This is the fixed outer part of a repair stand's telescopic mast, used outdoors; 20,000 are needed a year. Heights run from its lower end. Outside, mouldings bored for a 48 mm tube fit round it. Two leg hinges, on 12 mm steel sleeves, enter one wall each at 50 mm, square to the tube and 128° to either side of forward. A 54 mm long leg collar rests on a 6 mm cross pin at 244 mm, set 30° from forward, and must rise 456 mm. Above it a clamp band takes the top 41 mm.

Inside, a 40 mm tube slides on two bearing halves, 43.6 mm across with a 3 mm gap between them. The gap lies 60° from forward, square to the pin, and the inner tube must not swivel. Bending reaches about 132 N m just above the leg collar.

The tube has to be a mast, a slideway on both faces and a key against turning. An extrusion in 6063-T6 does all three in one section, and 20,000 a year carries the cost of a die.

The section is 48 mm outside with a 2 mm wall, so the 43.6 mm bearings have 0.4 mm of play. Its section modulus is about 3,190 mm³, so 132 N m gives 41 MPa, far below yield.

A rib 2.6 mm wide stands 1.5 mm in from the wall. It runs in the 3 mm gap with 0.2 mm on each side, and stays 0.5 mm clear of the 40 mm tube.

The length adds up from the neighbours: the pin, the collar, its travel and the band need 798 mm. I make it 805 mm, which leaves about 7 mm above the raised collar.

The tube is sawn square, drilled in a jig for the two sleeves and the pin, and anodised against weather and wear.

The model, in FreeCAD:

```python
"""Lower tube."""

import FreeCAD as App
import Part
from FreeCAD import Vector
from math import cos, radians, sin, sqrt

PLAY = 0.2
LOWER_D, LOWER_L, LOWER_Z = 48, 805, 6
UPPER_D = 40
TUBE_WALL = 2
SHELL_GAP = 1.5
BAND_TURN = 30  # from forward to the cross pin; the rib lies square to it
SPINE_W, SPINE_R = 2 * (SHELL_GAP - PLAY), UPPER_D / 2 + 0.5  # the rib that keeps the inner tube from swivelling
STOP_D = 6
SPREAD, HINGE_Z = 38, 56
LEG_RISE = 3  # from square to the mast
LEG_PIN = 328
SLEEVE_HOLE = 12.1
STRUT_L = 355
LUG_U = 40
LUG_Z = -10
SLIDER_DOWN = 38


def drill(at, way, d, length=100):
    return Part.makeCylinder(d / 2, length, at - way * (length / 2), way)


def on_leg(u, n, s=1):
    """Plan position of a point that is given along and square to one leg."""
    a = radians(SPREAD)
    return u * cos(a) - n * sin(a), s * (u * sin(a) + n * cos(a))


def lug_height(rise):
    """Of the struts' top pivots over the leg hinges."""
    return LEG_PIN * sin(radians(rise)) + sqrt(STRUT_L**2 - (LEG_PIN * cos(radians(rise)) - LUG_U) ** 2)


SLIDER_Z = HINGE_Z + lug_height(LEG_RISE) - LUG_Z
STOP_Z = SLIDER_Z - SLIDER_DOWN - STOP_D / 2
STOP_WAY = Vector(cos(radians(BAND_TURN)), sin(radians(BAND_TURN)), 0)  # clear of the collar's slit and the tube's rib

spine = Part.makeBox(LOWER_D / 2 - SPINE_R - 1, SPINE_W, LOWER_L, Vector(SPINE_R, -SPINE_W / 2, 0))
spine = spine.makeFillet(0.4, [e for e in spine.Edges if e.BoundBox.ZLength > LOWER_L / 2])
spine.rotate(Vector(0, 0, 0), Vector(0, 0, 1), BAND_TURN - 90)

tube = Part.makeCylinder(LOWER_D / 2, LOWER_L).cut(Part.makeCylinder(LOWER_D / 2 - TUBE_WALL, LOWER_L))
tube = tube.fuse(spine).removeSplitter()
for s in (-1, 1):
    at = Vector(*on_leg(0, LOWER_D / 2, s), HINGE_Z - LOWER_Z)
    tube = tube.cut(drill(at, Vector(*on_leg(0, 1, s), 0), SLEEVE_HOLE, 10))
tube = tube.cut(drill(Vector(0, 0, STOP_Z - LOWER_Z), STOP_WAY, STOP_D))

result = tube
Part.show(result)
```
